A switch outside an air cylinder has to sense the piston, so a ring magnet travels with it: 7.4 mm outside, 4.5 mm bore, 2.5 mm long, and brittle. We need the part that carries it.

It sits on the M3 end of a piston rod, between the rod's 3.98 mm shoulder in front and the flat front face of a 7.9 mm piston behind. Tightening the piston to 0.45 N m clamps the three together with about 750 N. The magnet must not feel that load. Everything runs in an 8 mm bore and may not touch its wall. Field must pass outward to the switch. The second cylinder of each slide has no magnet but uses this part too, so that both pistons sit alike; that makes 3,000 a year.

The clamp load has to go round the magnet, so the part is a flange with a spigot through the magnet's bore. The flange is 1.4 mm thick and the whole part 4.05 mm long. That leaves the 2.5 mm magnet 0.15 mm of end room: it is trapped but never squeezed.

I turn it from 6061-T6, which is not magnetic and so does not short-circuit the field as steel would. Both clamped ends are small. At the rod's shoulder, a ring between the 3.1 mm hole and 3.98 mm, the pressure is 750 / 4.9 = 153 MPa, which 6061-T6 stands; the spigot's end sees much the same.

The spigot is 4.35 mm, with 0.075 mm all round inside the magnet. The flange, at 7.6 mm, is slightly wider than the magnet but stays 0.2 mm off the cylinder wall. Small chamfers ease assembly. It has no finish, since it touches nothing that moves.

The part in CadQuery (millimetres):

```python
"""Magnet holder."""

import cadquery as cq

THREAD_CLEAR = 3.1
MAGNET_FLANGE_D, MAGNET_FLANGE_L, MAGNET_HOLDER_L, MAGNET_SPIGOT_D = 7.6, 1.4, 4.05, 4.35
LEAD_IN = 0.3

holder = (
    cq.Workplane("XY")
    .circle(MAGNET_FLANGE_D / 2)
    .extrude(MAGNET_FLANGE_L)
    .faces("<Z")
    .edges()
    .chamfer(LEAD_IN)
    .faces(">Z")
    .workplane()
    .circle(MAGNET_SPIGOT_D / 2)
    .extrude(MAGNET_HOLDER_L - MAGNET_FLANGE_L)
    .faces(">Z")
    .edges()
    .chamfer(LEAD_IN / 2)
    .faces(">Z")
    .workplane()
    .hole(THREAD_CLEAR)
)

result = holder
```
